Lower stop of a spring-lifted eating arm: it decides how close the spoon comes to the plate.

- It spans two upright plates, 8 mm thick, with inner faces 32 mm apart. Both have a reamed 7 mm hole, 27.5 mm ahead of the lift axis and 22.3 mm below it.
- The arm's flat underside, 14 mm from the lift axis, lands on two elastic sleeves side by side on this part. Each is 14 mm long and 14 mm outside, with a 9.6 mm bore.
- The spoon is 426 mm from the lift axis. Its lowest height must be adjustable by at least 10 mm up and down at assembly, then locked.
- Load: 800 N downward across the sleeves, in a spasm.
- Damp air, occasional drips.
- Yearly need: 250.

Fixed holes and an adjustable stop point to an eccentric. The body is 10 mm across, so the sleeves stretch onto it, and lies 0.8 mm off the journals' axis. The arm rests about 29 mm from the lift axis, so turning the bar moves the spoon by at least 11 mm each way.

I turn it from 6061, with journals of 6.97 mm for the reamed holes. The body is as long as the gap, 32 mm. Even on its thin side it leaves a shoulder of 0.7 mm against the plates.

One journal is 6 mm long in an 8 mm plate. An M5 screw in its end therefore pulls the plate against the shoulder and locks the setting. The other end has a 1.5 mm screwdriver slot for turning.

With 800 N spread over 28 mm and carried in the middle of the journals, the body sees 5.0 N m over 98 mm³, or 51 MPa. The journal that is bored for the screw sees 1.2 N m over 24 mm³, about the same.

CAD program (build123d, mm):

```python
"""Plate stop. An eccentric in reamed holes of the yoke. Turned by its slot, it sets the bowl's lowest height by 11 mm up or down; its screw clamps it. Z runs along the journals' axis, from the inner face of the plate that the screw clamps."""

from build123d import *

LEAD = 0.5  # lead-in of bores, spigots and shaft ends
SLIP = 0.03
PITCH = {3: 0.5, 4: 0.7, 5: 0.8}
POST_D = 10
YOKE_GAP = 32
YOKE_T = 8
JOURNAL_D, JOURNAL_L, THROW, JOURNAL_TAP, DRIVER_SLOT = 7, 6, 0.8, 15.5, (1.5, 1.5)  # the lower stop is an eccentric


def profile(path, plane=Plane.XZ):
    """A closed sketch through points. ((via), (end)) is an arc; a third number rounds that corner or, if negative, chamfers it."""
    with BuildSketch(plane) as sketch:
        with BuildLine():
            at = path[0][:2]
            for step in (*path[1:], path[0]):
                if isinstance(step[0], tuple):
                    ThreePointArc(at, *step)
                    at = step[1]
                elif step[:2] != at:
                    Line(at, step[:2])
                    at = step[:2]
        make_face()
        for x, y, size in (step for step in path if len(step) == 3):
            corner = sketch.vertices().sort_by_distance((x, y, 0))[0]
            fillet(corner, size) if size > 0 else chamfer(corner, -size)
    return sketch.sketch


def facing(point, outward):
    """Where a hole enters a face, or a screw's head bears on it."""
    return Plane(point, z_dir=outward).location


def cut_hole(*steps):
    """Cuts a hole at the current locations from its (diameter, depth) steps."""
    points = [(0, -steps[0][1]), *((d / 2, -depth) for d, depth in steps)]
    points += [(0, points[-1][1])] * (steps[-1][0] > 0)
    add(Solid.revolve(Face(Wire.make_polygon([(r, 0, z) for r, z in points])), 360, Axis.Z), mode=Mode.SUBTRACT)


def drill_depth(size, depth):
    return depth + 2 * PITCH[size]


def tapped_hole(size, depth):
    core, drilled = size - PITCH[size], drill_depth(size, depth)
    cut_hole((size, 0), (size, depth), (core, depth), (core, drilled), (0, drilled + 0.3 * core))


def driver_slot(z):
    """Slots the end of a round piece for a screwdriver."""
    with Locations((0, 0, z)):
        Box(POST_D, DRIVER_SLOT[0], 2 * DRIVER_SLOT[1], mode=Mode.SUBTRACT)


journal = (JOURNAL_D - SLIP) / 2
with BuildPart() as stop:
    revolve(profile([(0, -JOURNAL_L), (journal, -JOURNAL_L, -0.3), (journal, YOKE_GAP + YOKE_T, -LEAD), (0, YOKE_GAP + YOKE_T)]), Axis.Z)
    with Locations((THROW, 0)):
        Cylinder(POST_D / 2, YOKE_GAP, align=(Align.CENTER, Align.CENTER, Align.MIN))
    with Locations(facing((0, 0, -JOURNAL_L), (0, 0, -1))):
        tapped_hole(5, JOURNAL_TAP)
    driver_slot(YOKE_GAP + YOKE_T)

result = stop.part
```
